- Fixed foot of a turning sensor head. It holds a micro servo's horn still, so that the servo's case turns above it.
- Datum: the pan axis at the level of the post tops; x aft, z up, mm.
- Four M3 posts, 12 high on the car's floor plate, at x -20.5 and 11.5, y ±14.3.
- Horn: a cross with arms 16 long in x and 18 in y, 4.4 wide, with a 7.2 hub. Its lower face lies at z 2. Two holes at y ±6.8 take 1.6 x 6 tapping screws from above.
- An M2 screw comes up the axis from below into the servo's spline.
- The head's four feet sweep round at z 3.4, out to a radius of 14.2. Their outer edges are 10.5 from the axis.
- Worst load: a 20 N sideways knock on the head at z 41.
- Room air, 3,000 a year.

The horn must not slip and a knock must not crack the plate, so I choose a tough plastic, PA6, injection moulded in a plain two-plate mould.

The plate is 38 x 35 mm and 3 mm thick, which leaves 0.4 mm under the head's feet. A cross-shaped recess 1 mm deep, with 0.1 mm of play, keys the horn and leaves a 2 mm floor. That is too little for the 6 mm tapping screws, so two bosses reach 3 mm below the plate. A low boss on the axis seats the M2 screw, which draws plate, horn and spline together.

In a knock the head tips until two feet bear on the plate. The moment about its top is 20 x 38 = 760 N mm, so those feet press with 760 / 10.5 = 72 N. The posts, 28.6 mm apart, answer with 27 N a side. That bends the middle with 26.6 x 14.3 = 380 N mm, or about 9 MPa over a section of some 42 mm³. This is with the head facing forward. It turns 90° each way, and there the knock bends the plate along x, between posts 32 mm apart, the farther pair 20.5 mm from the axis: 760 / 32 x 20.5 = 487 N mm over some 34 mm³, or about 14 MPa. PA6 in room air yields at about 40 MPa, so the plate holds.

CAD program (FreeCAD, mm):

```python
"""Head base. Here z 0 is the plate's top, 3 mm above the post tops."""

import math

import FreeCAD as App
import Part
from FreeCAD import Vector

M3_HOLE = 3.2
BASE_L, BASE_W, BASE_T, BASE_HOLES, BASE_SHIFT = 38, 35, 3, (32, 28.6), -4.5
HORN_ARMS = (16, 18)
HORN_W = 4.4
HORN_SUNK = 1
HORN_SCREW_Y = 6.8
HORN_BOSS = 3
SPLINE_BOSS = 1
Z = Vector(0, 0, 1)


def rounded_rectangle(length, width, radius, z):
    x, y = length / 2 - radius, width / 2 - radius
    arcs = []
    for i, (cx, cy) in enumerate([(x, y), (-x, y), (-x, -y), (x, -y)]):
        circle = Part.Circle(Vector(BASE_SHIFT + cx, cy, z), Z, radius)
        arcs.append(Part.ArcOfCircle(circle, i * math.pi / 2, (i + 1) * math.pi / 2))
    edges = []
    for i, arc in enumerate(arcs):
        following = arcs[(i + 1) % 4]
        edges.append(arc.toShape())
        edges.append(Part.LineSegment(arc.EndPoint, following.StartPoint).toShape())
    return Part.Wire(edges)


def slot(length, width):
    r = width / 2
    x = length / 2 - r
    return Part.Face(Part.Wire([
        Part.LineSegment(Vector(-x, -r, 0), Vector(x, -r, 0)).toShape(),
        Part.Arc(Vector(x, -r, 0), Vector(x + r, 0, 0), Vector(x, r, 0)).toShape(),
        Part.LineSegment(Vector(x, r, 0), Vector(-x, r, 0)).toShape(),
        Part.Arc(Vector(-x, r, 0), Vector(-x - r, 0, 0), Vector(-x, -r, 0)).toShape(),
    ]))


def horn_pocket(play=0.0):
    down = Vector(0, 0, -HORN_SUNK)
    arm_x = slot(HORN_ARMS[0] + 2 * play, HORN_W + 2 * play).extrude(down)
    arm_y = slot(HORN_ARMS[1] + 2 * play, HORN_W + 2 * play).extrude(down)
    arm_y.rotate(Vector(0, 0, 0), Z, 90)
    hub = Part.makeCylinder(3.6 + play, HORN_SUNK, down)
    return arm_x.multiFuse([arm_y, hub]).removeSplitter()


def hole(radius, x, y):
    bottom = -BASE_T - HORN_BOSS - 1
    return Part.makeCylinder(radius, 1 - bottom, Vector(x, y, bottom))


inset = BASE_T * math.tan(math.radians(1))
base = Part.makeLoft([
    rounded_rectangle(BASE_L, BASE_W, 2.5, -BASE_T),
    rounded_rectangle(BASE_L - 2 * inset, BASE_W - 2 * inset, 2.5 - inset, 0),
], True, True)
base = base.makeChamfer(0.3, [e for e in base.Edges if e.CenterOfMass.z > -0.01])
base = base.cut(horn_pocket(0.1))  # keys the horn

holes = [hole(M3_HOLE / 2, BASE_SHIFT + sx * BASE_HOLES[0] / 2, sy * BASE_HOLES[1] / 2)
         for sx in (-1, 1) for sy in (-1, 1)]
bosses = []
for y in (-HORN_SCREW_Y, HORN_SCREW_Y):  # bosses for the horn's screws
    bosses.append(Part.makeCone(1.9, 2, HORN_BOSS, Vector(0, y, -BASE_T - HORN_BOSS)))
    holes.append(hole(0.65, 0, y))
# the spline's screw draws base, horn and spline together
bosses.append(Part.makeCone(2.9, 3, SPLINE_BOSS, Vector(0, 0, -BASE_T - SPLINE_BOSS)))
holes.append(hole(1.1, 0, 0))

base = base.multiFuse(bosses).removeSplitter()
result = base.cut(holes)
Part.show(result)
```
